Round the foot of a delivery robot runs a glowing band that also hides the casters. Two identical pieces make the ring. Datum: the robot's upright axis and the floor; angles from the middle of the piece.
- Bottom plate: radius 234 mm, underside 29 mm up, M4 threads at radius 222 mm at 0° and ±60°.
- Base shell above: lower edge 58 mm up, inner radius 247 mm. No gap may show beneath it.
- Caster wheels sweep out to radius 235 mm at ±24°.
- Drive wheels stand at ±90°, their outer faces 215 mm from the axis. The bottom plate is cut away to its rim for them, from ±66° on.
- LED strip: 27 LEDs, 17 mm apart, on a bendable metal-core board that keeps its curve; 10 mm wide, 440 mm long, self-adhesive back, centred 43 mm up. It shines outward and must not show as dots.
- Nothing lower than 24 mm, for sills.
- Knocks from shoes and thresholds; UL 94 V-0.
- 4,000 a year.

The light has to pass through the part that takes the kicks, so the wall itself is the diffuser: translucent V-0 polycarbonate, 3 mm thick, injection moulded.

The wall reaches from 26 to 62 mm above the floor, so it overlaps the base shell by 4 mm and closes the view. Its radius of 243 mm leaves 4 mm to the shell. Three ears at its foot go under the bottom plate, with countersunk holes that keep the screws from catching on a sill.

Eight slim posts carry the strip's back at radius 237 mm, outside the casters' sweep. They are narrow, and stand away from the place where a caster comes nearest.

With 27 LEDs the light would show as dots: they are 17 mm apart, and only 4 mm behind the wall's outer face. The strip's designer is therefore asked for one with chips at most 3 mm apart, some 150 in its 440 mm, so that their light runs together in the wall. It keeps the same kind of board, and is at most 2 mm thick in all, which fits between the posts and the wall. Until the strip is changed the light fails the brief, and the piece must not be made.

Wall, posts and lugs have draft and stand upright, so the mould opens along the axis. The piece spans 179.8°, which leaves a seam of 0.8 mm at each joint; the washer there opens it to 1 mm.

Alone, the ends would be too weak for a kick. Each runs free for 113 mm past its last ear, with no plate behind it, and its section has 186 mm⁴ against a push inward: 3 × 2300 × 186 / 113³ = 0.9 N/mm. Some 20 N would push it 21 mm in, onto the turning drive wheel. So each end has an upright lug on its inner face, 3 mm thick and 10 mm deep, with a slot open at the top. An M4 × 12 button-head screw and a square nut, which the wall keeps from turning, join the lugs. They go in from above, before the base shell. A washer in the seam, 12 mm across and 1 mm thick, bears on the lugs and on the ends of both walls. That keeps the seam from acting as a hinge, and makes the two pieces one arch between their ears, 26 mm high.

Counted as hinged at the ears, the arch turns a kick of 100 N at the seam into a thrust of 161 N; it buckles at π² × 2300 × 186 / 113² = 331 N. The kick bends the seam with 50 × 109 − 161 × 26 = 1264 N mm. The screw lies 5.5 mm inside the walls' bearing, so it takes 230 N, and the lug's root 230 × 4 / (20 × 3² / 6) = 31 MPa, half of what polycarbonate yields at. The seam moves in by about 2 mm, and the lugs stand 15 mm from the wheel.

The model, in build123d:

```python
"""Skirt. The wall is the light's diffuser. The strip sticks to posts behind it, and shines outward.
A screw through the lugs at each seam joins the two pieces."""

import math
from build123d import *

WALL = 3  # moulded shells
DRAFT = 0.7  # usual draft, degrees
SKIRT_R, SKIRT_TOP, SKIRT_FLANGE_R = 243, 62, 236
SKIRT_SCREW_R, SKIRT_SCREW_ANGLES, SKIRT_HOLE = 222, (-60, 0, 60), 5.2
SKIRT_LIGHT_Z = 43
LIGHT_POST_R = 237
LIGHT_POST_ANGLES = (5, 17, 31, 51)
SEAM_LUG_R, SEAM_LUG_H = 230, 20  # the lugs' inner edge and height
SEAM_SCREW_R, SEAM_SCREW_Z = 235.5, 42  # so near the wall that a square nut can't turn
PLATE_Z = 29
ADD = Mode.ADD
CUT = Mode.SUBTRACT
UP = (0, 0, 1)
BOTH = (-1, 1)
STANDING = (Align.CENTER, Align.CENTER, Align.MIN)


def tan(angle):
    return math.tan(math.radians(angle))


def polar(r, angle, centre=(0, 0)):
    return centre[0] + r * math.cos(math.radians(angle)), centre[1] + r * math.sin(math.radians(angle))


def level(z):
    return Plane.XY.offset(z)


def rectangle(u0, u1, v0, v1, r=0):
    return [(u0, v0, r), (u1, v0, r), (u1, v1, r), (u0, v1, r)]


def outline(points, plane=Plane.XY):
    """A sketch through corners (u, v) or (u, v, radius)."""
    corners, ends = [Vector(*p[:2]) for p in points], []
    with BuildSketch(plane) as sketch:
        with BuildLine():
            for k, (point, at) in enumerate(zip(points, corners)):
                a, b = (corners[k - 1] - at).normalized(), (corners[(k + 1) % len(points)] - at).normalized()
                r, half = point[2] if len(point) > 2 else 0, math.radians(a.get_angle(b)) / 2
                ends.append((at + a * r / math.tan(half), at + b * r / math.tan(half)))
                if r:
                    ThreePointArc(ends[k][0], at + (a + b).normalized() * (r / math.sin(half) - r), ends[k][1])
            for k in range(len(points)):
                if (ends[k - 1][1] - ends[k][0]).length > 1e-6:
                    Line(ends[k - 1][1], ends[k][0])
        make_face()
    return sketch.sketch


def grown(points, by):
    """An anticlockwise outline with each side moved outward."""
    corners, out = [Vector(*p[:2]) for p in points], []
    for k, (point, at) in enumerate(zip(points, corners)):
        a, b = (at - corners[k - 1]).normalized(), (corners[(k + 1) % len(points)] - at).normalized()
        moved = at + Vector(a.Y + b.Y, -a.X - b.X) * by / (1 + a.dot(b))
        r = point[2] if len(point) > 2 else 0
        out.append((moved.X, moved.Y, r and max(r + math.copysign(1, a.cross(b).Z) * by, 0.5)))
    return out


def slab(plane, points, length, mode=ADD):
    extrude(outline(points, plane), length, dir=plane.z_dir, mode=mode)


def taper(plane, points, length, draft=DRAFT, mode=ADD):
    """An extrusion that narrows away from its plane; a negative draft widens it."""
    loft([outline(points, plane), outline(grown(points, -abs(length) * tan(draft)), plane.offset(length))], ruled=True, mode=mode)


def rounds(places, way, d, length, draft=0, mode=ADD):
    """Cylinders from each place along the way; with a draft they widen."""
    with Locations(*[Plane(at, z_dir=way) for at in places]):
        if draft:
            Cone(d / 2, d / 2 + length * tan(draft), length, align=STANDING, mode=mode)
        else:
            Cylinder(d / 2, length, align=STANDING, mode=mode)


def holes(places, way, d, depth, draft=0):
    rounds(places, way, d, depth, draft, CUT)


def countersinks(places, way, head, hole, depth):
    holes(places, way, hole, depth)
    holes(places, way, head, (head - hole) / 2, -45)


def turned(points, arc=360, mode=ADD):
    """A profile (radius, z) revolved about z, evenly to both sides of +x."""
    revolve(outline(points, Plane.XZ.rotated((0, 0, -arc / 2 if arc < 360 else 90))), Axis.Z, arc, mode=mode)


def on(z, points):
    return [(x, y, z) for x, y in points]


SKIRT_SCREWS = [polar(SKIRT_SCREW_R, a + turn) for turn in (0, 180) for a in SKIRT_SCREW_ANGLES]

with BuildPart() as skirt:
    low, inner = PLATE_Z - WALL, SKIRT_R - WALL
    turned([(SKIRT_FLANGE_R, low), (SKIRT_R - 0.6, low, 4), (SKIRT_R, SKIRT_TOP), (inner, SKIRT_TOP), (inner - 0.6, PLATE_Z + 1),
            (inner - 1.6, PLATE_Z), (SKIRT_FLANGE_R, PLATE_Z)], 179.8)
    for angle in SKIRT_SCREW_ANGLES:
        ear = [(SKIRT_SCREW_R - 9, -9, 8), (SKIRT_FLANGE_R + 2, -12), (SKIRT_FLANGE_R + 2, 12), (SKIRT_SCREW_R - 9, 9, 8)]
        slab(level(low).rotated((0, 0, angle)), ear, WALL)
    for angle in (s * a for a in LIGHT_POST_ANGLES for s in BOTH):
        taper(level(low).rotated((0, 0, angle)), rectangle(LIGHT_POST_R - 2.2, LIGHT_POST_R, -4, 4), SKIRT_LIGHT_Z + 4 - low, 0.55)
    for s in BOTH:
        end = (0, 0, s * 89.9)
        # With its draft the lug is flush with the wall's end at the screw, and 0.13 mm proud at its foot
        taper(level(low + 2).rotated(end), rectangle(SEAM_LUG_R, SKIRT_R - 2, *sorted((s * 0.13, -s * 3.13))), SEAM_LUG_H, 0.55)
        taper(level(SEAM_SCREW_Z - 2).rotated(end), rectangle(SEAM_SCREW_R - 2.2, SEAM_SCREW_R + 2.2, -5, 5), SEAM_LUG_H, -DRAFT, CUT)
    countersinks(on(low, SKIRT_SCREWS[:3]), UP, 9, SKIRT_HOLE, WALL)

result = skirt.part
```
